The drive of a vacuum robot hangs in a cage under a round steel flange. This part joins the cage's uprights and posts to the flange. Datum: the robot's axis, with z = 0 at the flange's underside.

Above, at z = 0:
- eight M6 threads on 260 mm, at 30° and 60° in each quarter
- two dowel seats on 260 mm: a 4 mm hole at 45°, and at 225° a slot 5 x 4.02 mm that points at it

Below, at z = -15:
- M6 threads in the uprights at (±129, 0) and (±129, ±28), and in two posts at (0, ±133)
- 4 mm dowels standing 6 mm out of the uprights at (±129, ±14); they set the guide rails' position

Limits:
- a fixed ring of 222 mm lies inside; the skin begins at radius 140.5
- the flange lies flat on top, so nothing may stand proud
- the lift drive pulls or pushes with up to 2.2 kN along the axis

Yearly need: 150.

The space between the inner ring and the skin leaves an annulus, so I turn this part from 6061 tube: 280.6 mm outside, 240 inside, 15 thick. All screw and dowel holes follow in one set-up, because they place the guide rails relative to the flange.

The screws into the uprights and posts come from above, and their heads are sunk 6.5 mm so that the flange can lie flat. The eight screws to the flange come from below through plain 6.6 mm holes. At 2.2 kN each carries 2200/8 = 275 N.

Two round holes for each pair of dowels would demand a very exact spacing. The first dowel of each upright enters a round hole; the second enters a slot 5 x 4.02 mm that points at the first. The pair still fixes position and angle. Above each slot a 6.6 mm hole gives the cutter's shank room, and leaves the slot 8 mm deep.

The model, in OpenSCAD:

```openscad
// Case ring.

$fn = 96;
eps = 0.01;

SIDES = [-1, 1];

function polar(radius, angle) = radius * [cos(angle), sin(angle)];

function bolt_circle(diameter, count, start = 0) =
    [for (k = [0 : count - 1]) polar(diameter / 2, start + 360 * k / count)];

SCREW = 6;
CLEAR = 6.6;
COUNTERBORE = 11;
SLIP = 0.02;
DOWEL_D = 4;
DOWEL_SOCKET = 8;
DOWEL_SLOT_L = 5;

// the ring, and its holes to the flange
CASE_R = 140.3;
CASE_T = 15;
CASE_BORE = 240;
CASE_CIRCLE = 260;
CASE_SCREWS = concat(bolt_circle(CASE_CIRCLE, 4, 30), bolt_circle(CASE_CIRCLE, 4, 60));
CASE_DOWELS = bolt_circle(CASE_CIRCLE, 2, 45);

UPRIGHT_ROW = 129;
UPRIGHT_SCREWS = [for (y = [-28, 0, 28]) [UPRIGHT_ROW, y]];
UPRIGHT_DOWELS = [for (y = [-14, 14]) [UPRIGHT_ROW, y]];
CAGE_DOWELS = [for (i = SIDES, p = UPRIGHT_DOWELS) [i * p.x, p.y]];
SEAM_SCREW = 133;
BOTTOM_SCREWS = concat([for (i = SIDES, p = UPRIGHT_SCREWS) [i * p.x, p.y]], [[0, SEAM_SCREW]]);
RING_SCREWS = concat(BOTTOM_SCREWS, [[0, -SEAM_SCREW]]);

function every_second(points, start) =
    [for (k = [start : 2 : len(points) - 1]) points[k]];

// Holes from the top face down.
module drill(places, d, depth) {
    for (p = places)
        translate([p.x, p.y, -depth])
            cylinder(d = d, h = depth + eps);
}

// The second dowel of each pair enters a slot that points at the first,
// so that their distance may stray and grow with heat.
module dowel_slots(pairs) {
    width = DOWEL_D + SLIP;
    for (k = [0 : 2 : len(pairs) - 1]) {
        way = pairs[k + 1] - pairs[k];
        translate(pairs[k + 1])
            rotate(atan2(way.y, way.x))
                hull()
                    for (i = SIDES)
                        translate([i * (DOWEL_SLOT_L - width) / 2, 0])
                            circle(d = width);
    }
}

function sunk(d) = d + 0.5;

module counterbore(places, depth) {
    drill(places, CLEAR, depth);
    drill(places, COUNTERBORE, sunk(SCREW));
}

module case_ring() {
    through = CASE_T + eps;
    difference() {
        translate([0, 0, -CASE_T])
            cylinder(r = CASE_R, h = CASE_T, $fn = 360);
        drill([[0, 0]], CASE_BORE, through, $fn = 360);
        drill(CASE_SCREWS, CLEAR, through);
        counterbore(RING_SCREWS, through);
        drill(concat(CASE_DOWELS, every_second(CAGE_DOWELS, 0)), DOWEL_D, through);
        drill(every_second(CAGE_DOWELS, 1), CLEAR, CASE_T - DOWEL_SOCKET);  // room for the cutter's shank
        translate([0, 0, -through])
            linear_extrude(through + eps)
                dowel_slots(CAGE_DOWELS);
    }
}

case_ring();
```
